In a small planetary gearbox, three planet pins stand in the output carrier. This part holds their free ends. 4,000 are needed a year.

Datum: the plane of the carrier's three post faces, on the gearbox axis.

- Pins: ends 6.02 mm across, pressed in, at radius 18 mm and 0, 120 and 240°. Hole position within 0.012 mm, so that the planets share the load.
- Posts: M4 threads at radius 21 mm and 60, 180 and 300°.
- Hardened thrust washers, 14 mm across, bear on the datum side round each pin.
- A sun gear, 16 mm over its teeth, turns through the middle.
- The ring gear, 56.1 mm across inside its teeth, slides over the part at assembly.
- Another carrier turns 5 mm behind the datum, and nothing may touch it.
- Load: 43 N m peak at the carrier, shared by three pins that are each held at both ends.
- It runs in grease.

Each pin carries 43 / (3 × 0.018) = 796 N, and half of that, 398 N, reaches this plate. At 4 mm thickness the hole sees 398 / (6 × 4) = 17 MPa, so plain C45 is ample. The washers are hard already, so the plate needs no hardening.

It is a flat disc turned from bar, with reamed pin holes. The outside is 54 mm, which leaves 1.05 mm to the ring's teeth as they slide past. The 18 mm bore leaves 1 mm round the sun. Between bore, pin holes and rim there are 6 mm of metal on either side.

The 4 mm thickness also leaves 1 mm to the carrier behind, too little for screw heads. The three 4.5 mm screw holes therefore have 90° countersinks, which take the M4 heads flush. The screws clamp the plate to the posts, so that friction passes its share of the load on; the pins set its position.

CAD program (CadQuery, mm):

```python
"""Output carrier plate."""

import cadquery as cq

CLEAR = {2: 2.2, 2.5: 2.9, 3: 3.4, 4: 4.5, 5: 5.5}
MODULE = 0.8
SUN_TEETH = 18
PLANET_TEETH = 27
PLANETS = 3
PIN_R = MODULE * (SUN_TEETH + PLANET_TEETH) / 2
PIN_END_D = 6
THRUST_WASHER = (8.1, 14, 0.5)
SLOW_FACE = 13
CARRIER_D = 54
POST_R = 21
SLOW_AT = 26
OUT_PLATE_END = 44
SLOW_END = SLOW_AT + SLOW_FACE + 2 * THRUST_WASHER[2]

edge = 0.4
bore = 18
thickness = OUT_PLATE_END - SLOW_END
screw = 4

result = (
    cq.Workplane("XY")
    .circle(CARRIER_D / 2)
    .circle(bore / 2)
    .extrude(thickness)
    # Every open edge gets a lead-in chamfer.
    .faces("|Z")
    .edges()
    .chamfer(edge)
    .faces(">Z")
    .workplane(origin=(0, 0, thickness))
    .polarArray(PIN_R, 0, 360, PLANETS)
    .hole(PIN_END_D)
    .faces(">Z")
    .workplane(origin=(0, 0, thickness))
    .polarArray(POST_R, 180 / PLANETS, 360, PLANETS)
    .cskHole(CLEAR[screw], 2 * 1.12 * screw, 90)
)
```
